We need the bottom half of a box that ships one wafer, 120,000 a year. Heights from the bench, in mm.

- **Wafer:** 100 ±0.5 across, 0.525 thick, 32.5 flat pointing anywhere, polished face down. Touch that face only in its outer 3; leave 2 free under its middle. A spring presses its back, at 8.5, near the edge with 2 N.
- **Lid:** lands at 13, outside radius 50.5. Skirt bore 55.15 in radius, down to 5.5. Four ledges inside, 90 degrees apart, crests at radius 54.25 and 9.05 high when shut, rise outward at 45 degrees and ramp at 4. It locks in 20 degrees anticlockwise; stop ribs between the ledges act 3 degrees later.
- **Box below:** a ring of 52.52 outer radius round a crown, both 1.2 high.

Loads: 6 N from a stack, 3 N·m from a hand. Washable, translucent, no additives; no side slides.

Only the wafer's edge may bear, so the floor is a 4-degree cone that meets it at 8 mm and leaves 3.5 mm free under the middle. The pocket is 101.2 mm across at the seat, and its wall slopes out to 104 at the rim to guide the wafer down.

Natural polypropylene, injection moulded, meets the purity and washing needs. Parting at the rim lets eight lugs form without slides. They stand 0.9 mm proud, which gives 0.65 of overlap on the ledges, and their undersides match the ledges' 45-degree flank and 4-degree ramp. Four lock; the other four meet the stop ribs.

The wall runs on as a foot ring, 0.25 clear of the ring below, so a stack misses the floor. A 1 mm groove parts the floor from the foot ring up to the seat's height. The rim above it stays solid, 2 mm thick at the top and about 3 at its foot, so it sets the cooling time and may sink a little. Eight ribs, 0.8 thick, stiffen the 1.5 mm floor and start 2 mm up, clear of the crown below. Each carries a boss for an ejector sleeve.

The part in CadQuery (millimetres):

```python
"""Base."""

from math import radians, tan
import cadquery as cq

draft = 1
lean = tan(radians(draft))
blend = 0.3  # inside corners
wafer_r = 50
base_r = 54
base_h = 13
wall = 1.5
foot_wall = 1
foot_r = base_r - base_h * lean - foot_wall
seat_z = 8  # where the wafer's edge meets the cone
cone = 4  # leaves 3.5 free under the wafer's middle
pocket_r = 50.6  # wafer pocket for a SEMI M1 wafer of 100 +/- 0.5
rim_r = 52  # the pocket's wall rises to here in one slope, down which wafer and spring slide to their seat
groove_w = 1  # between floor and foot ring, up to the seat's height
lugs = 8
lug_r = 1.2
lug_out = 0.9
lug_at = base_r + lug_out - lug_r
lug_h = 4.2  # at the wall, so that the ledges lie where the skirt can flare
flank = 45  # of lugs and ledges, so that the lid strips off its core
rib_t = 0.8
rib_z = 2  # clears the lid of the box below
boss_r = 2
boss_at = 49.5  # an ejector sleeve clears the foot ring
ramp = 4  # self-locking


def floor_z(r):
    """Height of the cone at radius r."""
    return seat_z - (wafer_r - r) * tan(radians(cone))


lug = (
    cq.Workplane("XY", origin=(lug_at, 0, base_h))
    .circle(lug_r)
    .extrude(-2 * lug_h, taper=draft / 2)
    .intersect(
        cq.Workplane("YZ", origin=(base_r - wall / 2, 0, base_h))
        .rect(4 * lug_h, 4 * lug_h)
        .extrude(lug_h)
    )
)
# The underside lies flat on the lid's ramp
underside = cq.Plane(
    origin=(base_r, 0, base_h - lug_h),
    xDir=(1, 0, tan(radians(flank))),
    normal=(-tan(radians(flank)), tan(radians(ramp)), 1),
)
lug = lug.intersect(cq.Workplane(underside).rect(4 * lug_h, 4 * lug_h).extrude(2 * lug_h))

# Ribs under the floor, each with a cored ejector boss
rib_h = seat_z + blend - rib_z
bosses = [(-boss_at, 0), (boss_at, 0)]
rib = (
    cq.Workplane("XY", origin=(0, 0, rib_z))
    .rect(2 * foot_r + foot_wall, rib_t)
    .extrude(rib_h, taper=-draft / 2)
    .pushPoints(bosses)
    .circle(boss_r)
    .extrude(rib_h, taper=-draft / 2)
    .pushPoints(bosses)
    .circle(boss_r - rib_t)
    .cutBlind(rib_h, taper=draft / 2)
)
base = rib
for i in range(1, lugs // 2):  # each rib spans the whole base
    base = base.union(rib.rotate((0, 0, 0), (0, 0, 1), i * 360 / lugs))
clear_r = pocket_r + 2 * blend
base = base.cut(
    cq.Workplane("XZ")
    .polyline([(r, floor_z(r) - blend) for r in (0, clear_r)] + [(clear_r, base_h), (0, base_h)])
    .close()
    .revolve()
)

# Cone, foot ring and the pocket's wall, with the groove beneath it
groove_r = foot_r - seat_z * lean
floor_r = pocket_r + groove_w / 2
under = [(floor_r, floor_z(floor_r) - wall), (groove_r - groove_w, seat_z), (groove_r, seat_z)]
pocket = [(rim_r, base_h), (pocket_r, floor_z(pocket_r))]
section = (
    cq.Sketch()
    .polygon([
        (0, floor_z(0) - wall), *under, (foot_r, 0), (foot_r + foot_wall, 0), (base_r, base_h),
        *pocket, (0, floor_z(0)), (0, floor_z(0) - wall),
    ])
    .vertices(cq.selectors.BoxSelector((wafer_r, wall, -1), (base_r - foot_wall, 2 * base_h, 1)))
    .fillet(blend)
)
base = base.union(cq.Workplane("XZ").placeSketch(section).revolve())

# Locking lugs
for i in range(lugs):
    base = base.union(lug.rotate((0, 0, 0), (0, 0, 1), i * 360 / lugs))

result = base
```
